An operator locks a rotary table by swinging a handle about a quarter turn, and this bolt turns that swing into a pull. It passes through an 8.4 mm hole in a clamp block, whose top lies 14.5 mm above the thread's mouth, and screws into an M8 thread 18 mm deep in the iron frame below. The turning table's edge stands 8 mm from the bolt's axis above the block, so nothing but the handle may reach that far. The handle has an M8 thread 11 mm long and enters crosswise; 100 N acts on it 50 mm from the bolt's axis. When tight it should point away from the table. Two are fitted per unit, which makes 3,000 a year.

The hand gives 100 × 0.050 = 5 N m, and with the usual factor of 0.2 an M8 thread turns that into 5 / (0.2 × 0.008) = 3.1 kN.

The bolt is turned from C45 and satin chromed. Its shank is 30 mm long, so 15.5 mm enters the frame and 2.5 mm of thread depth stays free. Under the head a 6 mm relief lets the thread run out; tension there is 3,100 / 28.3 = 110 MPa.

The head is 12 mm across, which clears the table's edge by 2 mm, and 14 mm high. The crosswise M8 hole is 8 mm above the head's seat and leaves 2 mm of wall on each side. Where the tight handle points depends on the starts of both threads and on the block's height, 0.1 mm of which turns it by 0.1 / 1.25 × 360 = 29°. So each bolt is tried in its own frame and block before chroming, and the seat under its head is faced until the tight handle points outward. That takes off 1.25 mm at most, which still leaves 1.25 mm of thread depth free.

The part in FreeCAD (millimetres):

```python
"""Clamp bolt."""

import FreeCAD as App
import Part
from FreeCAD import Vector

PITCH = {3: 0.5, 4: 0.7, 5: 0.8, 6: 1, 8: 1.25, 10: 1.5}
EDGE = 0.5
CLAMP_TAP = (8, 18)
BOLT_L, BOLT_HEAD_D, BOLT_HEAD_H, HANDLE_Z = 30, 12, 14, 8
HANDLE_ROOT_D = 8


def half_section(*corners):
    """The section of a turned piece, from corners (diameter, z) or (diameter, z, chamfer)."""
    places = [Vector(d / 2, 0, z) for d, z, *_ in corners]
    points = []
    for i, (place, corner) in enumerate(zip(places, corners)):
        if len(corner) == 3:
            size = corner[2]
            before, after = places[i - 1], places[(i + 1) % len(places)]
            points.append(place + (before - place).normalize() * size)
            points.append(place + (after - place).normalize() * size)
        else:
            points.append(place)
    return Part.Face(Part.makePolygon(points + points[:1]))


def stud(d, length):
    """Corners of a threaded end under a shoulder at z = 0, with its relief."""
    relief_d, relief_l = d - 1.6 * PITCH[d], 2 * PITCH[d]
    return (0, -length), (d, -length, 0.8 * PITCH[d]), (d, -relief_l), (relief_d, -relief_l), (relief_d, 0)


def screw_section(d, length, head_d, head_h):
    return half_section(*stud(d, length), (head_d, 0), (head_d, head_h, EDGE), (0, head_h))


bolt = screw_section(CLAMP_TAP[0], BOLT_L, BOLT_HEAD_D, BOLT_HEAD_H).revolve(Vector(0, 0, 0), Vector(0, 0, 1), 360)
# for the handle; the seat under the head is faced at fitting until the tight handle points outward
bolt = bolt.cut(Part.makeCylinder(HANDLE_ROOT_D / 2, 2 * BOLT_HEAD_D, Vector(0, -BOLT_HEAD_D, HANDLE_Z), Vector(0, 1, 0)))

result = bolt
Part.show(result)
```
